- Slim gold outlet of a soap pump. Datum: the pump's vertical axis, at the height of the outlet's root.
- Press head: 6.05 mm side hole; its outer wall is 7.7 mm from the axis.
- Tube inside the head: a level 6.05 mm blind socket in line with that hole, ending 3 mm beyond the axis. From there to 1.5 mm on the near side its floor is a flat, 1 mm below centre. Soap arrives through it from a 4.6 mm vertical duct.
- The nose must always point down.
- Soap has to fall at least 47 mm from the axis, clear of the bottle.
- Load: 10 N at the end, in any direction.
- Ordinary hand soap, 1.15 ml a stroke; polished gold look.
- 200,000 a year.

The tip is 49.4 mm from the axis, so the near edge of its hole is still beyond 47 mm. The tube runs level to a knee at 32 mm, then bends down by 7°. From head to tip it tapers from 6 mm to 4.3 mm.

The spigot fills the whole socket, and 10.7 mm of it is held by cement. A flat on its underside matches the socket's and keeps the nose down. It also cuts into the bore, which opens a window of 2.9 × 4.5 mm over the duct.

At the head's wall 10 N gives 10 × 41.7 / 19.2 = 22 MPa. ABS bears that, but it would yield at about 18 N.

A straight pin cores the level part, from 3.5 mm at the root to 2.8 mm at the knee. The nose's 2.4 mm bore lies on another axis, so it is drilled, which also removes the gate. The outside is then metallised, except for the spigot: its 10.7 mm are masked, because the cement needs bare ABS and a coat would use up the socket's 0.05 mm of play.

CAD program (OpenSCAD, mm):

```openscad
// Spout. Origin: where its axis meets the head's.

$fn = 96;

DRAFT = 0.6;  // degrees
LEAD_IN = 0.2;
WALL = 0.9;
EDGE_R = 0.5;
TOP_D = 18.6;
KNEE_X = 32;
KNEE_R = 30;
DROOP = 7;
NOSE_L = 17.5;
SPOUT_D = 6;
KNEE_D = 5.3;
TIP_D = 4.3;
SPIGOT_X = -3;
KEY_L = 4.5;
KEY_DEPTH = 2;
KNEE_BORE = 2.8;
NOSE_BORE = 2.4;

drilled = true;

half = KNEE_R * tan(DROOP / 2);
eps = 0.01;

// What draft takes off a radius over this length.
function lean(length, draft = DRAFT) = length * tan(draft);

// Puts z along the nose, from the knee's corner.
module along_nose() {
    translate([KNEE_X, 0, 0]) rotate([0, 90 + DROOP, 0]) children();
}

// The spout's root. Its flat keeps the nose pointing down, and opens the bore to the vertical duct in the tube inside the head.
module spigot(d) {
    difference() {
        rotate([0, 90, 0]) rotate_extrude() polygon([
            [0, SPIGOT_X],
            [d / 2 - LEAD_IN, SPIGOT_X],
            [d / 2, SPIGOT_X + LEAD_IN],
            [d / 2, TOP_D / 2],
            [0, TOP_D / 2]
        ]);
        // key
        translate([SPIGOT_X - KEY_L, -d / 2, KEY_DEPTH - d / 2 - d])
            cube([2 * KEY_L, d, d]);
    }
}

// The bore of the spout's level part, from the spigot's end to just past the knee.
module spout_bore() {
    length = KNEE_X + WALL - SPIGOT_X + eps;
    translate([SPIGOT_X - eps, 0, 0]) rotate([0, 90, 0])
        cylinder(h = length, r1 = KNEE_BORE / 2 + lean(length), r2 = KNEE_BORE / 2);
}

module level() {
    rotate([0, 90, 0]) rotate_extrude() polygon([
        [0, TOP_D / 2 - eps],
        [SPOUT_D / 2, TOP_D / 2 - eps],
        [SPOUT_D / 2, TOP_D / 2],
        [KNEE_D / 2, KNEE_X - half],
        [KNEE_D / 2, KNEE_X - half + eps],
        [0, KNEE_X - half + eps]
    ]);
}

module knee() {
    translate([KNEE_X - half, 0, -KNEE_R]) rotate([-90, -90, 0])
        rotate_extrude(angle = DROOP, $fn = 720)
            translate([KNEE_R, 0]) circle(d = KNEE_D, $fn = 96);
}

// The nose, with its tip's edge rounded.
module nose() {
    r = EDGE_R / 2;
    taper = atan((KNEE_D - TIP_D) / 2 / (NOSE_L - half));
    round_x = TIP_D / 2 + r * tan(taper) - r / cos(taper);
    steps = 16;
    along_nose() rotate_extrude() polygon(concat(
        [[0, half - eps], [KNEE_D / 2, half - eps], [KNEE_D / 2, half]],
        [for (i = [0 : steps])
            let (a = taper + (90 - taper) * i / steps)
            [round_x + r * cos(a), NOSE_L - r + r * sin(a)]],
        [[0, NOSE_L]]
    ));
}

module spout() {
    difference() {
        union() {
            spigot(SPOUT_D);
            level();
            knee();
            nose();
        }
        spout_bore();
        if (drilled) {
            // the nose's bore, on its own axis
            along_nose() cylinder(h = NOSE_L + eps, d = NOSE_BORE);
        }
    }
}

spout();
```
